For the roof of a spray tank: a seal under the screwed-on filler ring.

- The ring's flange is 246 mm across, and the opening in the roof is 200 mm.
- Six M5 screws on a 231 mm circle, evenly spaced.
- A spacer round each screw, 8 mm outside, sets a 2 mm gap between flange and roof.
- The roof is thin welded sheet and not perfectly flat. The flange is plastic and must not be bent by the seal.
- Liquid splashes against it from inside while driving; there is no standing pressure.
- Crop chemicals, sun and rain. 150 a year.

Thin sheet pulled by welding is never flat, so the seal must follow waves without pushing hard on a plastic flange. I choose closed-cell EPDM foam, 3 mm thick. In the 2 mm gap it is squeezed by a third, which leaves it some travel where the roof dips.

It is laser-cut as one ring, 246 mm outside and 200 mm inside, with six 8 mm holes that fit round the spacers.

The screw circle lies near the flange's rim, so only 3.5 mm of foam remains outside each hole. The sealing is done inside the screws, where 11.5 mm of unbroken foam lies between the holes and the opening. Splashed liquid therefore meets the seal before it can reach a screw.

The model, in CadQuery:

```python
"""Filler gasket."""

import cadquery as cq

GASKET_T = 3
FILLER_D = 200
FILLER_FLANGE = 246
FILLER_PCD = 231
FILLER_SCREWS = 6
GASKET_SPACER = (5.3, 8)

result = (
    cq.Workplane("XY")
    .circle(FILLER_FLANGE / 2)
    .circle(FILLER_D / 2)
    .polarArray(FILLER_PCD / 2, 0, 360, FILLER_SCREWS)
    .circle(GASKET_SPACER[1] / 2)
    .extrude(GASKET_T)
)
```
